A telescope's small diagonal mirror needs a holder that hangs on the tube's axis and can be tilted. The mirror is flat glass, 10 mm thick, 98 g and 63 mm across its minor axis; it sits at 45° with its centre 3 mm off the axis, away from the eyepiece, and its front surface must cross the axis 52.5 mm from the holder's flat end. An M6 screw on the axis enters that end by 12.5 mm and pulls. Three M4 screws push against the same end on a 16 mm radius, and a spring 11 mm across presses on it around the centre screw. Seen along the axis, the holder must stay in the mirror's own shadow. It works outdoors in dew, and 3,000 a year are wanted.

Everything here but the mirror is centred on one axis, so the holder is a length of 6061 round bar, turned, cut at 45° and anodised. The diameter is 41.3 mm (1 5/8 inch). That covers the tilt screws, whose outer edges reach 18 mm from the axis, and stays well inside the mirror's 63 mm shadow: with the 3 mm offset the holder reaches 20.6 + 3 = 23.6 mm from the mirror's centre, and the shadow 31.5 mm.

The mirror's 10 mm of glass and the 1 mm of silicone behind it take up 11 × √2 = 15.6 mm along the axis. The sloping face therefore crosses the axis 36.9 mm from the flat end. The glass is bonded to this oval face, about 41 by 58 mm, on three pads of silicone, with its centre 3 × √2 = 4.2 mm from the axis along the slope, toward the holder's long side.

Spacers hold the pads to 1 mm and come out once the silicone has cured. A holder cut for the glass alone would be 38.4 mm long on the axis, and the pads would then put the front surface 53.9 mm from the flat end, 1.4 mm too far.

The M6 thread is 15 mm deep for a screw that enters 12.5 mm, so the screw never bottoms before it pulls. The flat end is left plain, so the three push screws can slide a little on it as the mirror tilts. Left solid, the piece weighs about 0.13 kg.

The model, in FreeCAD:

```python
"""Secondary holder."""

from math import radians, sqrt, tan
import FreeCAD as App
import Part
from FreeCAD import Vector

PITCH = {3: 0.5, 4: 0.7, 5: 0.8, 6: 1}
EDGE = 0.5
HUB_Y = 31
TILT_SEAT = 3.5
TILT_L = 30
HOLDER_THREAD = 15
FLAT_T = 10
SILICONE_T = 1  # pads between the sloping face and the glass
HOLDER_D = 41.275
HOLDER_Y = HUB_Y + TILT_SEAT + TILT_L
FOCUS_Y = 117
HOLDER_L = FOCUS_Y - (FLAT_T + SILICONE_T) * sqrt(2) - HOLDER_Y


def slope(angle):
    return tan(radians(angle))


def tapped(d, depth):
    """Blind thread up from the origin, with its core hole two pitches deeper and the drill's point at its end."""
    core, floor = d - PITCH[d], depth + 2 * PITCH[d]
    return Part.makeCylinder(d / 2, depth).multiFuse([
        Part.makeCylinder(core / 2, floor),
        Part.makeCone(core / 2, 0, core / 2 / slope(59), Vector(0, 0, floor)),
    ])


above_slant = Part.Face(Part.makePolygon([
    Vector(-2 * HOLDER_D, -HOLDER_D, HOLDER_L + 2 * HOLDER_D),
    Vector(2 * HOLDER_D, -HOLDER_D, HOLDER_L + 2 * HOLDER_D),
    Vector(2 * HOLDER_D, -HOLDER_D, HOLDER_L - 2 * HOLDER_D),
    Vector(-2 * HOLDER_D, -HOLDER_D, HOLDER_L + 2 * HOLDER_D),
])).extrude(Vector(0, 2 * HOLDER_D, 0))

holder = Part.makeCylinder(HOLDER_D / 2, HOLDER_L + HOLDER_D)
holder = holder.makeChamfer(EDGE, [e for e in holder.Edges if e.BoundBox.ZMax < EDGE])

result = holder.cut(above_slant).cut(tapped(6, HOLDER_THREAD))
Part.show(result)
```
